We need the top, both sides and the air inlet of a plug-in fan module. Datum: fan axis at the inlet's outer face; x right seen from the inlet, y rearward, z up.

- Bay: 85 mm wide, top at z 42.7. The shell ends at y 80.
- Fan: 80 mm square, 79.4 at its front. It hangs on rubber mounts in four 4.4 mm holes on a 71.5 mm square and needs 1 mm free all round. Between its flanges, at y 8 to 34 and 45 to 71, its corners are open down to a round duct of 79.2 mm; tabs and screws may stand in there.
- Floor: M3 threads against the sides' inner faces at y 23.5 and 53.5, z -34.7.
- Rear panel: M3 screws arrive at (±37.2, ±25) and (0, 37.2).
- Connector tray: two hooks, 0.8 wide, enter at x ±35.6, z -30.8 to -27, then rise 1.3. They grip up to 0.9 mm. Above them, up to z -22.6, the tray pushes with 19 N a side.
- Ten leads, laid in from below, leave at x 21 to 31, under z -33.

Air must pass freely; except where the leads leave, a 6 mm rod must not. 60,000 a year.

Fan and free space take 82 of the bay's 85 mm, so wall and sliding gap share 1.5 mm a side. That calls for sheet: 0.8 mm galvanised steel, which the hooks can also grip. At this volume a progressive die folds inlet, roof and sides from one blank.

The inlet is a field of hexagons 5 mm across flats with 0.8 mm webs, 74% open. It stays solid behind the tray's bearing points. Slots 4 mm high let the hooks in low and hold them once raised. The notch for the leads is open at the bottom, so nothing is threaded.

The roof has a tab at each side, screwed to the side wall. Tabs with drawn, tapped collars at the rear take the panel's screws. Countersinks keep the side screws flush for sliding. All three walls step in by 0.5 mm near the nose, which helps it find the bay.

CAD program (CadQuery, mm):

```python
"""Cover. Inlet grille, roof and both sides, folded from one blank."""

from math import cos, dist, radians, sqrt, tan
import cadquery as cq

SHEET, BEND = 0.8, 0.8
ROUND = SHEET + BEND
SIDE, ROOF, FLOOR, DEPTH = 42, 42, 42.8, 80  # outer faces
JOG, JOG_AT, JOG_ANGLE = 0.5, 6, 10  # the nose steps in to find the bay
CORNER, CORNER_DEEP = 39.3, 2.8  # reliefs at the grille's corners
GRILLE_FOOT = 40.5
DECK_FRONT, DECK_REAR = 40.4, 40.9  # half widths of roof and floor, before and behind the first tab
SIDE_CUTBACK = 1.5
TAB, TAB_R, SLOT, SLOT_DEEP = 9.6, 2, 1.2, 2.6  # tabs and their reliefs
ROOF_TAB = 11.5
REAR_TAB = 8.5
REAR_SCREW = 4.8
ROOF_LIP = 3  # folded down along the rear edge, with a tab in its middle
SCREW_Y, SCREW_TOP, SCREW_LOW = (23.5, 53.5), 35.3, 34.7
SIDE_SCREWS = [(SCREW_Y[0], SCREW_TOP), *((y, -SCREW_LOW) for y in SCREW_Y)]
REAR_TAB_Z = 25
ROOF_TAB_PLAY = 0.04
THREAD, COLLAR = 3, 1  # M3 collars, drawn and tapped in the tabs
SINK, SINK_DEEP = 5.6, 0.6
HEX, WEB, FIELD = 5, 0.8, 37.4
WING_LAND = 32  # the grille is solid beyond this, behind the tray's wings
NOTCH_X, NOTCH_TOP = (21, 31), 33  # the leads leave here
TRAY_HALF = 36
TRAY_TOP = 22.6
WING_CUT_TOP = 29.5
HOOK_NECK, HOOK, HOOK_PLAY = 2.5, 1.3, 0.1  # the wings bear on the grille and hook through it
HOOK_Z = HOOK_NECK - WING_CUT_TOP
FAN_HOLES = 71.5
MOUNT_HOLE = 4.4
MOUNTS = [(x * FAN_HOLES / 2, z * FAN_HOLES / 2) for z in (1, -1) for x in (-1, 1)]


def wall(half):
    """The outer face of a wall, from the nose to the rear: (distance from the axis, y)."""
    return [(half - JOG, JOG_AT), (half, JOG_AT + JOG / tan(radians(JOG_ANGLE))), (half, DEPTH)]


def bent(plane, outside):
    """Section of a bent sheet: its outer face follows the points, and the metal lies on their left."""
    points = [cq.Vector(x, y) for x, y in outside]
    ways = [(b - a).normalized() for a, b in zip(points, points[1:])]
    lefts = [cq.Vector(-way.y, way.x) for way in ways]
    bends = []  # start, middle and end of each arc, on the outer and the inner face
    for i, corner in enumerate(points[1:-1]):
        reach = ROUND * tan(ways[i].getAngle(ways[i + 1]) / 2)
        radius = ROUND if lefts[i].dot(ways[i + 1]) > 0 else -ROUND
        across = (lefts[i] + lefts[i + 1]).normalized()
        start, end = corner - ways[i] * reach, corner + ways[i + 1] * reach
        middle = start + lefts[i] * radius - across * radius
        outer = (start, middle, end)
        inner = [p + n * SHEET for p, n in zip(outer, (lefts[i], across, lefts[i + 1]))]
        bends.append((outer, inner))

    section = cq.Workplane(plane).moveTo(*outside[0])
    for (start, middle, end), _ in bends:
        section = section.lineTo(start.x, start.y).threePointArc(middle, end)
    last = points[-1] + lefts[-1] * SHEET
    section = section.lineTo(*outside[-1]).lineTo(last.x, last.y)
    for _, (start, middle, end) in reversed(bends):
        section = section.lineTo(end.x, end.y).threePointArc(middle, start)
    first = points[0] + lefts[0] * SHEET
    return section.lineTo(first.x, first.y).close()


def block(x, y, z):
    """A box between two values on each axis."""
    size = [abs(b - a) for a, b in (x, y, z)]
    return cq.Workplane().box(*size, centered=False).translate((min(x), min(y), min(z)))


def collar(body, place):
    """Draws and taps a collar in a sheet whose outer face looks along +y at the place."""
    plane = cq.Workplane("XZ", origin=place)
    body = body.union(plane.circle((THREAD + SHEET) / 2).extrude(SHEET + COLLAR))
    return body.cut(plane.circle(THREAD / 2).extrude(SHEET + COLLAR))


def tab(length, screw_at):
    """A tab along x, folded toward +z at the edge y = 0 of a wall that lies at -y; and the room cut for it."""
    piece = (
        bent("YZ", [(-SLOT_DEEP - SHEET, 0), (0, 0), (0, length)])
        .extrude(TAB / 2, both=True)
        .edges("|Y").edges(">Z")
        .fillet(TAB_R)
    )
    piece = collar(piece, (0, 0, screw_at))
    room = cq.Workplane().box(TAB + 2 * SLOT, 2 * SLOT_DEEP, 3 * SHEET).edges("|Z").fillet(SLOT / 2)
    return piece, room


def add_tab(body, tab_and_room, origin, outward, inward):
    """Cuts the reliefs and folds a tab at a point of a wall's outer edge."""
    place = cq.Plane(origin, cq.Vector(outward).cross(cq.Vector(inward)), inward).location
    piece, room = tab_and_room
    return body.cut(room.val().moved(place)).union(piece.val().moved(place))


def honeycomb(field, pitch, first_row, clear_of, by):
    """Hexagons in a field, cut short at its border; slivers and those next to other holes are left out."""
    cell = (
        cq.Workplane("XZ")
        .polygon(6, HEX / cos(radians(30)))
        .extrude(-SHEET)
        .rotate((0, 0, 0), (0, 1, 0), 30)
        .val()
    )
    cells = [
        cell.translate(cq.Vector((i + j % 2 / 2) * pitch, 0, (first_row + j) * pitch * sqrt(3) / 2))
        for i in range(-7, 7)
        for j in range(-7, 9)
    ]
    holes = field.intersect(cq.Compound.makeCompound(cells)).solids().vals()
    kept = [
        hole
        for hole in holes
        if hole.Volume() > HEX**2 / 4 * SHEET
        and all(dist((hole.Center().x, hole.Center().z), p) > by for p in clear_of)
    ]
    return cq.Compound.makeCompound(kept)


def land(x, z):
    """A rectangle of the grille between two values on each axis."""
    return block(x, (0, SHEET), z)


def inlet_vents():
    field = land((-FIELD, FIELD), (-FIELD, FIELD))
    for s in (-1, 1):
        field = field.cut(land((s * WING_LAND, s * FIELD), (-TRAY_TOP - HEX / 2, -TRAY_TOP)))
        field = field.cut(land((s * (WING_LAND + HEX / 2), s * FIELD), (-FIELD, -TRAY_TOP)))
    field = field.cut(land((NOTCH_X[0] - WEB, FIELD), (-FIELD, -NOTCH_TOP + WEB)))
    return honeycomb(field, HEX + WEB, -0.5, MOUNTS, 7)


def deck_outline(front):
    """Right half of roof or floor, seen from above, from y = front to the rear."""
    return [(DECK_FRONT, front), (DECK_FRONT, SCREW_Y[0]), (DECK_REAR, SCREW_Y[0]), (DECK_REAR, DEPTH)]


def side_outline():
    """A side wall behind the grille, as (y, z); its rear corners are cut back."""
    top, foot, cut = ROOF - JOG, -FLOOR + JOG, DEPTH - SIDE_CUTBACK
    return [(CORNER_DEEP, foot), (cut, foot), (cut, -REAR_TAB_Z), (DEPTH, -REAR_TAB_Z), (DEPTH, REAR_TAB_Z), (cut, REAR_TAB_Z), (cut, top), (CORNER_DEEP, top)]


def roof_line():
    """The roof's outer face, from the grille to the tip of its rear tab, as (z, y)."""
    return [(CORNER, 0), (ROOF - JOG, 0), *wall(ROOF), (ROOF - REAR_TAB, DEPTH)]


def hook_slot(s):
    """The slot in the grille through which a wing hooks."""
    x, z = (TRAY_HALF - SHEET - HOOK_PLAY, TRAY_HALF + HOOK_PLAY), (-WING_CUT_TOP - HOOK - HOOK_PLAY, HOOK_Z + HOOK_PLAY)
    return land((s * x[0], s * x[1]), z)


side = bent("XY", [(CORNER, 0), (SIDE - JOG, 0), *wall(SIDE)]).extrude(FLOOR, both=True)
side = side.intersect(
    cq.Workplane("YZ")
    .polyline([(0, -GRILLE_FOOT), (CORNER_DEEP, -GRILLE_FOOT), *side_outline(), (CORNER_DEEP, CORNER), (0, CORNER)])
    .close()
    .extrude(SIDE)
)
for z in (-REAR_TAB_Z, REAR_TAB_Z):
    side = add_tab(side, tab(REAR_TAB, REAR_SCREW), (SIDE, DEPTH, z), (0, 1, 0), (-1, 0, 0))
side = (
    side.copyWorkplane(cq.Workplane("YZ", origin=(SIDE, 0, 0)))
    .pushPoints(SIDE_SCREWS)
    .cskHole(SINK - 2 * SINK_DEEP, SINK, 90, SHEET)
)

roof = bent("ZY", roof_line()).extrude(SIDE, both=True)
roof = roof.intersect(
    cq.Workplane("XY")
    .polyline([(0, 0), (CORNER, 0), (CORNER, CORNER_DEEP), *deck_outline(CORNER_DEEP), (0, DEPTH)])
    .close()
    .extrude(ROOF)
)
roof = roof.cut(block((TAB / 2, SIDE), (DEPTH - ROUND, DEPTH), (0, ROOF - ROOF_LIP)))
roof = roof.edges("|Y").edges("<Z").edges(">X").fillet(TAB_R)
roof = add_tab(roof, tab(ROOF_TAB, ROOF - SCREW_TOP), (SIDE - SHEET - ROOF_TAB_PLAY, SCREW_Y[0], ROOF), (1, 0, 0), (0, 0, -1))

grille = (
    cq.Workplane("XZ")
    .moveTo(0, (CORNER - GRILLE_FOOT) / 2)
    .rect(2 * CORNER, GRILLE_FOOT + CORNER)
    .extrude(-SHEET)
    .pushPoints(MOUNTS)  # 80 mm fan seat
    .hole(MOUNT_HOLE, SHEET)
)
grille = grille.cut(land(NOTCH_X, (NOTCH_TOP - 2 * GRILLE_FOOT, -NOTCH_TOP)).edges("|Y").fillet(SHEET / 2))
for s in (-1, 1):
    grille = grille.cut(hook_slot(s))
grille = grille.cut(inlet_vents())

cover = side.union(roof).mirror("YZ", union=True)
cover = collar(cover, (0, DEPTH, ROOF - REAR_SCREW))
cover = cover.union(grille)

result = cover
```
